Design the fixed horizontal tail of a 435 g aerobatic airplane, no heavier than 7 g because every gram here needs several in the nose. Stations are in mm aft of the propeller plane: the body plate, 65 wide, ends at 735 with a dovetail 32 to 42 wide and 14 long; upright plates enter with 20 x 5 tabs at 775 and 809; two carbon strips, 3 high and 1 thick, come aft to 820 at 8 either side of centre; a 400 long strip of the same section crosses at 826; and a 450 wide elevator is taped on top along a hinge at 837. Rods of 1.5 diameter rise from the keel to meet the cross strip 180 out, behind it on the right and ahead of it on the left, and the elevator passes on up to 3.4 N either way; yearly need, 3,000.

With a limit of 7 g the choice is foamed polypropylene board, 5 mm thick at 40 kg/m³: about 0.026 m² weighs 5 g. It is blanked on a steel-rule die, and the grooves are routed from below.

The leading edge sweeps from station 769 at the root to 801 at the tip, so depth and mass fall towards the tip, where the load is least. A 22 mm radius at each root avoids a sharp inner corner where foam would tear. The tips are rounded at 12 mm.

The strip grooves are 3 mm deep and leave 2 mm of foam above. Around each brace rod the cross groove widens to 2.5 mm and deepens to 4, over 17.5 mm, so that the rod can be glued directly to the carbon. The elevator's pull then crosses only 10 mm of foam, from the hinge to the strip, before carbon takes it to the rods.

The model, in build123d:

```python
"""Tailplane, modelled upside down: x to the right, y the station, z down from the top face."""

import math
from build123d import *

SHEET = 5                                       # plain foamed polypropylene board of 40 kg/m3
FACE = SHEET / 2
WING_ROOT, WAIST, TAIL_ROOT = (70, 191), (54, 458), (30, 769)
TAIL_SPLICE = 735
DOVE_NECK, DOVE_HEAD, DOVE_LENGTH = 16, 21, 14  # half widths and length of a splice's dovetail
TAB = 20
UPPER_TABS = [100, 170, 350, 420, 545, 640, 775]
LOWER_TABS = [135, 295, 385, 455, 590, 690, 809]
HINGE_GAP, BEVEL = 1, 4.5                       # 45 degree bevel on the side away from the tape
TAIL_HALF, TAIL_TIP_LEAD, TAIL_TIP_RADIUS, TAIL_FILLET = 225, 801, 12, 22
ELEVATOR_HINGE = 837
STRIP_WIDE, STRIP_HIGH, GROOVE_RUNOUT = 1, 4, 1     # strips stand on edge
TUBE_D = 4
TUBE_GROOVE = 4.05
STIFFENER_X, STIFFENER_START, STIFFENER_LENGTH, STIFFENER_HIGH = 8, 330, 490, 3
TAIL_SPAR, TAIL_SPAR_LENGTH = 826, 400
TAIL_BRACE_D = 1.5
TAIL_BRACE_HOLE = 1.55
TAIL_BRACE_SEAT = 11
TAIL_BRACE_X = 180


def along(a, b, u):
    """The second coordinate of the line a-b where its first is u."""
    return a[1] + (b[1] - a[1]) * (u - a[0]) / (b[0] - a[0])


def half_width(station):
    a, b = (WING_ROOT, WAIST) if station <= WAIST[1] else (WAIST, TAIL_ROOT)
    return along(a[::-1], b[::-1], station)


def flipped(corners, side=-1):
    return [(side * c[0], *c[1:]) for c in corners]


def both_sides(right):
    return right + flipped(right)[::-1]


def profile(corners):
    """A face from corners (u, v) or (u, v, radius)."""
    with BuildSketch() as sketch:
        Polygon(*[c[:2] for c in corners], align=None)
        for u, v, radius in (c for c in corners if len(c) > 2):
            fillet(sketch.vertices().sort_by_distance((u, v, 0))[0], radius)
    face = sketch.face()
    return face if face.normal_at().Z > 0 else -face


def window(u0, u1, v0, v1):
    return [(u0, v0), (u1, v0), (u1, v1), (u0, v1)]


def flat_dovetail(station):
    return [(DOVE_NECK, station), (DOVE_HEAD, station + DOVE_LENGTH)]


def tab_slots(start, end):
    return [window(-FACE, FACE, s - TAB / 2, s + TAB / 2) for s in sorted(UPPER_TABS + LOWER_TABS) if start < s < end]


def spar_groove(station, x0, x1, beside=0):
    """Wider by what is glued beside the spar: on its rear face, or on its front face if negative."""
    return (x0, station + beside / 2), (x1, station + beside / 2), STRIP_WIDE + abs(beside), STRIP_HIGH


def stiffener_grooves(start, end):
    start, end = max(start, STIFFENER_START - GROOVE_RUNOUT), min(end, STIFFENER_START + STIFFENER_LENGTH + GROOVE_RUNOUT)
    return [((x, start), (x, end), STRIP_WIDE, STIFFENER_HIGH) for x in (-STIFFENER_X, STIFFENER_X)]


def tail_brace_slot(side):
    return spar_groove(TAIL_SPAR, side * (TAIL_BRACE_X - 4), side * (TAIL_BRACE_X + TAIL_BRACE_SEAT), side * TAIL_BRACE_D)


def tailplane():
    reach = TAIL_SPAR_LENGTH / 2 + GROOVE_RUNOUT
    return dict(
        outline=both_sides([*flat_dovetail(TAIL_SPLICE)[::-1], (half_width(TAIL_SPLICE), TAIL_SPLICE), (*TAIL_ROOT, TAIL_FILLET),
                            (TAIL_HALF, TAIL_TIP_LEAD, TAIL_TIP_RADIUS), (TAIL_HALF, ELEVATOR_HINGE - HINGE_GAP / 2)]),
        windows=tab_slots(TAIL_SPLICE, ELEVATOR_HINGE),
        grooves=[*stiffener_grooves(TAIL_SPLICE + DOVE_LENGTH - 2, ELEVATOR_HINGE), ((-reach, TAIL_SPAR), (reach, TAIL_SPAR), STRIP_WIDE, STIFFENER_HIGH),
                 *(tail_brace_slot(side) for side in (1, -1))])


def run_plane(a, b, z):
    """At a, x toward b."""
    return Plane((*a, z), (b[0] - a[0], b[1] - a[1], 0), (0, 0, 1))


def foam_sheet(outline, windows=(), grooves=(), flutes=(), bevels=(), holes=()):
    """A cut sheet. Grooves, round flutes and bevels lie in the face z = SHEET."""
    with BuildPart() as sheet:
        extrude(profile(outline), SHEET)
        for corners in windows:
            extrude(profile(corners), SHEET, mode=Mode.SUBTRACT)
        for a, b, wide, deep in grooves:
            with BuildSketch(run_plane(a, b, SHEET - deep)):
                with Locations((math.dist(a, b) / 2, 0)):
                    SlotCenterToCenter(math.dist(a, b), wide)
            extrude(amount=deep, mode=Mode.SUBTRACT)
        for a, b in flutes:
            run, length = run_plane(a, b, SHEET - TUBE_D / 2), math.dist(a, b)
            with BuildSketch(run):
                with Locations((length / 2, 0)):
                    SlotCenterToCenter(length, TUBE_GROOVE)
            extrude(amount=TUBE_D, mode=Mode.SUBTRACT)
            with BuildSketch(run):
                with Locations((length / 2, 0)):
                    SlotCenterToCenter(length, TUBE_GROOVE)
                split(bisect_by=Plane.XZ)
            revolve(axis=Axis(run.origin, run.x_dir), mode=Mode.SUBTRACT)
        for bevel in bevels:
            run = run_plane(*bevel, SHEET)
            with BuildSketch(Plane(run.origin - run.x_dir * 10, run.y_dir, run.x_dir)):
                Polygon((-1, -BEVEL - 1), (BEVEL + 1, 1), (-1, 1), align=None)
            extrude(amount=math.dist(*bevel) + 20, mode=Mode.SUBTRACT)
        for mouth, way, deep in holes:
            with BuildSketch(Plane(mouth - way * 5, z_dir=way)):
                Circle(TAIL_BRACE_HOLE / 2)
            extrude(amount=deep + 5, mode=Mode.SUBTRACT)
    return sheet.part


result = foam_sheet(**tailplane())
```
